On a robot's forearm drive, this gear passes a servo motor's torque, 43 N m at peak, to a wheel of 58 teeth, module 2, 20° pressure angle, on a parallel axis 80 mm away. The motor's shaft is 19 across and 22.5 long from its shoulder, with a 6 x 6 x 20 key and an M8 thread in its end for a 28 mm washer; the wheel's teeth run from that shoulder to 23 mm beyond it. The gear turns both ways in grease, in a bore of 52 mm, at up to 3,000 rpm, and 300 are made a year.

Centre distance and wheel settle the count: 2 x 80 / 2 - 58 = 22 teeth. The tips are then 48 across, 2 mm clear of the bore.

The tooth force is 43 / 0.022 = 1,950 N. Over the full 23 mm width that bends the root with about 1,950 / (23 x 2 x 0.33) = 128 N/mm², which is modest. Wear from constant reversing matters more, so the gear is hobbed in 16MnCr5, case-hardened and ground.

There is no hub, because the teeth need the shaft's whole length. Above the keyway about 7 mm of steel remains under the tooth roots, over three modules.

The gear is 23 long on a 22.5 shaft, so the end washer clamps the gear against the shoulder rather than landing on the shaft. A chamfer at the bore's mouth leads it on, and slightly thinned teeth give backlash.

The part in build123d (millimetres):

```python
"""Pinion 4."""

import math
from collections import namedtuple
from build123d import *

TOP = Plane.XY


def polar(r, angle, centre=(0, 0)):
    return centre[0] + r * math.cos(math.radians(angle)), centre[1] + r * math.sin(math.radians(angle))


def outline(points):
    """A face in XY through corners (x, y) or (x, y, radius)."""
    if sum(a[0] * b[1] - b[0] * a[1] for a, b in zip(points, points[1:] + points[:1])) < 0:
        points = points[::-1]
    face = Face(Wire.make_polygon([p[:2] for p in points]))
    for x, y, radius in (p for p in points if len(p) > 2):
        face = face.fillet_2d(radius, [face.vertices().sort_by_distance((x, y, 0))[0]])
    return face


def turned(profile, side=TOP, at=(0, 0)):
    """A profile (radius, height) or (radius, height, corner radius), revolved about the side's z."""
    with BuildPart(mode=Mode.PRIVATE) as part:
        revolve(side * Pos(*at) * Rot(90, 0, 0) * outline(profile), Axis(side.from_local_coords((*at, 0)), side.z_dir))
    return part.part


def disc(radius, start, end, side=TOP, at=(0, 0), inside=0):
    return turned([(inside, start), (radius, start), (radius, end), (inside, end)], side, at)


Shaft = namedtuple("Shaft", "d length key depth keyway screw washer")  # key: width, height, length (DIN 6885); depth in the shaft; keyway: its floor in the hub, from the axis
SMALL_SHAFT = Shaft(19, 22.5, (6, 6, 20), 3.5, 12.3, 8, (28, 3))
HUB_OVER = 0.5  # a hub stands past its shaft, so that the end screw clamps it


def keyed_bore(shaft, start, end):
    with BuildPart(mode=Mode.PRIVATE) as bore:
        with BuildSketch(TOP.offset(start)):
            Circle(shaft.d / 2)
            Rectangle(shaft.keyway, shaft.key[0], align=(Align.MIN, Align.CENTER))
        extrude(amount=end - start)
    return bore.part


Spur = namedtuple("Spur", "module pinion wheel width")
SPUR_4 = Spur(2, 22, 58, 23)
PRESSURE_ANGLE, BACKLASH = 20, 0.12


def tooth_half(module, teeth, radius, backlash=BACKLASH):
    """Half the angle of an involute tooth at that radius, in degrees."""
    pitch, angle = module * teeth / 2, math.radians(PRESSURE_ANGLE)
    here = math.acos(min(pitch * math.cos(angle) / radius, 1))
    return math.degrees((math.pi * module - 2 * backlash) / 4 / pitch + math.tan(angle) - angle - math.tan(here) + here)


def gear_outline(module, teeth):
    """A tooth points along +x."""
    pitch = module * teeth / 2
    root, tip = pitch - 1.25 * module, pitch + module
    start = max(root, pitch * math.cos(math.radians(PRESSURE_ANGLE)))
    radii = [start + (tip - start) * f for f in (0, 0.2, 0.55, 1)]
    edges = []
    for middle in (360 * k / teeth for k in range(teeth)):
        rise, fall = ([polar(r, middle + way * tooth_half(module, teeth, r)) for r in radii] for way in (-1, 1))
        foot = tooth_half(module, teeth, start)
        edges += [Edge.make_spline([Vector(p) for p in rise]), Edge.make_three_point_arc(rise[-1], polar(tip, middle), fall[-1]), Edge.make_spline([Vector(p) for p in fall])]
        edges += [Edge.make_three_point_arc(polar(root, middle + foot), polar(root, middle + 180 / teeth), polar(root, middle + 360 / teeth - foot))]
        if start > root:
            edges += [Edge.make_line(polar(root, middle + way * foot), polar(start, middle + way * foot)) for way in (-1, 1)]
    face = Face(Wire(edges))
    return face if face.normal_at().Z > 0 else -face


def pinion_length(shaft):
    return shaft.length + HUB_OVER


spur = SPUR_4
shaft = SMALL_SHAFT
hub = 0

length = pinion_length(shaft)
with BuildPart(mode=Mode.PRIVATE) as gear:
    extrude(Pos(0, 0, length - spur.width) * gear_outline(spur.module, spur.pinion), amount=spur.width)
    if hub:
        add(disc(hub / 2, 0, length - spur.width))
    add(keyed_bore(shaft, -1, length + 1), mode=Mode.SUBTRACT)
    add(turned([(0, -0.1), (shaft.d / 2 + 0.6, -0.1), (shaft.d / 2 - 0.5, 1), (0, 1)]), mode=Mode.SUBTRACT)  # lead-in

result = gear.part
```
